Half of the body shell of a tracked picking robot, between hull lid and deck frame. x runs from the centreline to the crop side, y to the rear, z up from the lid.

- Lid and frame set the plan: (0, -254), (110, -254), (190, -200), (190, 90), (250, 170), (250, 260), (190, 295), (0, 295). The frame, 10 x 22 mm, lies on top at z = 258.
- The other half meets it at x = 0.
- A track runs below the rear bulge, its top at z = 16. Between them lies a 2 mm bay floor, its upper face at z = 24. Its inner edge is turned down to the lid, and it is welded to this wall.
- The battery slides out along x: y from -113 to 53, z from 20 to 227. Hands must also reach fuses near y = -158 and y = -194.
- A cover over that way out takes four M4 screws.
- A range sensor sits on the front corner facet at z = 72, a charging socket at (90, 295), z = 122. Each has a 23.5 mm barrel and two M3 screws 38 mm apart.
- Load: 350 N down, with the arm stretched out.
- 20 a year, dry indoor use.

Load doesn't size this wall: 350 N on some 1,400 mm² of sheet beside the opening is 0.25 MPa. I choose 2 mm 5052, which folds and welds well and takes clinch nuts. One laser-cut blank with six bends makes the whole half, so the only full-height seams are the two at the centreline. Two short ones, 24 mm high, join it to the bay floor's turned-down edge.

The opening is 230 x 234 mm, from y = -168 to 62 and z = 16 to 250. It passes the battery and leaves room towards the fuses. Those at y = -194 lie 26 mm ahead of its edge and are reached at a slant. Only 8 mm of sheet remains above it, which is acceptable because the 10 mm frame is welded along that edge. Four holes for M4 clinch nuts flank the opening, at least 16 mm from the bends.

Behind y = 87 the bulge is cut off below z = 24, where it stands on the bay floor. The floor's underside clears the track by 6 mm. Sensor and socket get 24 mm holes, each with two holes for M3 clinch nuts. The wall is powder coated with the welded body.

The part in FreeCAD (millimetres):

```python
"""Left body wall."""

import math
import FreeCAD as App
import Part
from FreeCAD import Vector

CLINCH = {3: (4.2, 6.3, 1.5), 4: (5.4, 7.9, 2)}  # self-clinching nuts: hole, body, height
LID_T = 3
HULL_TOP = 205
LID_TOP = HULL_TOP + LID_T
BODY_LINE = [(110, -254), (190, -200), (190, 90), (250, 170), (250, 260), (190, 295)]
BODY_T = 2
BAY_Z = 232
FRAME_T = 10
DECK_T = 8
DECK_TOP = 484
BODY_H = DECK_TOP - DECK_T - FRAME_T - LID_TOP
SONAR_Z = 280
SONAR_EARS = 38
SOCKET_Z = 330
HATCH = ((-168, 62), (16, 250))
HATCH_LAP = (22, 7)
HATCH_SCREWS = [(y + s * HATCH_LAP[0] / 2, z) for s, y in zip((-1, 1), HATCH[0]) for z in (53, 213)]
X, Y, Z = Vector(1, 0, 0), Vector(0, 1, 0), Vector(0, 0, 1)


def drill(d, depth, at, way):
    """Cutter for a hole that starts at a point on a face, with way pointing out of the face."""
    return Part.makeCylinder(d / 2, depth, at, way * -1)


def block(xs, ys, zs):
    return Part.makeBox(xs[1] - xs[0], ys[1] - ys[0], zs[1] - zs[0], Vector(xs[0], ys[0], zs[0]))


def folded(points, t, r):
    """Section of a bent sheet that lies t thick to the left of a line of points, with inside radius r."""
    points = [Vector(x, y, 0) for x, y in points]
    ways = [(b - a).normalize() for a, b in zip(points, points[1:])]
    sides = []
    for gap in (0, t):
        at, edges = points[0] + Z.cross(ways[0]) * gap, []
        for corner, a, b in zip(points[1:], ways, ways[1:]):
            turn = math.atan2(a.cross(b).z, a.dot(b))
            radius = r + t if turn > 0 else -r
            centre = corner - a * abs(radius * math.tan(turn / 2)) + Z.cross(a) * radius
            arc = [centre - Z.cross(w) * (radius - gap) for w in (a, (a + b).normalize(), b)]
            edges += [Part.LineSegment(at, arc[0]).toShape(), Part.Arc(*arc).toShape()]
            at = arc[2]
        edges.append(Part.LineSegment(at, points[-1] + Z.cross(ways[-1]) * gap).toShape())
        sides.append(edges)
    start, end = [
        Part.LineSegment(p, p + Z.cross(w) * t).toShape()
        for p, w in ((points[0], ways[0]), (points[-1], ways[-1]))
    ]
    return Part.Face(Part.Wire(sides[0] + [end] + sides[1][::-1] + [start]))


# Places on the wall, each with the direction out of it
CHAMFER = [Vector(x, y, SONAR_Z - LID_TOP) for x, y in BODY_LINE[:2]]
SONAR_PLACE = (CHAMFER[0] + CHAMFER[1]) * 0.5, (CHAMFER[1] - CHAMFER[0]).cross(Z)
SOCKET_PLACE = Vector(90, BODY_LINE[-1][1], SOCKET_Z - LID_TOP), Y
WALL_PORTS = [SONAR_PLACE, SOCKET_PLACE]


def body_wall(ports):
    """Half of the body; at the rear it steps out over the track."""
    section = folded([(0, BODY_LINE[0][1]), *BODY_LINE, (0, BODY_LINE[-1][1])], BODY_T, BODY_T)
    wall = section.extrude(Z * BODY_H)
    wall = wall.cut(block((BODY_LINE[-1][0] - 4, 300), (BODY_LINE[2][1] - 3, 300), (0, BAY_Z - LID_TOP)))
    for at, way in ports:
        wall = wall.cut(drill(24, BODY_T, at, way))
        for s in (1, -1):
            wall = wall.cut(drill(CLINCH[3][0], BODY_T, at + Z * (s * SONAR_EARS / 2), way))
    return wall


wall = body_wall(WALL_PORTS)

hatch = block((BODY_LINE[1][0] - BODY_T, BODY_LINE[1][0]), *HATCH)
hatch = hatch.makeFillet(6, [e for e in hatch.Edges if abs(e.Length - BODY_T) < 1e-6])
wall = wall.cut(hatch)

for y, z in HATCH_SCREWS:
    wall = wall.cut(drill(CLINCH[4][0], BODY_T, Vector(BODY_LINE[1][0], y, z), X))

result = wall
Part.show(result)
```
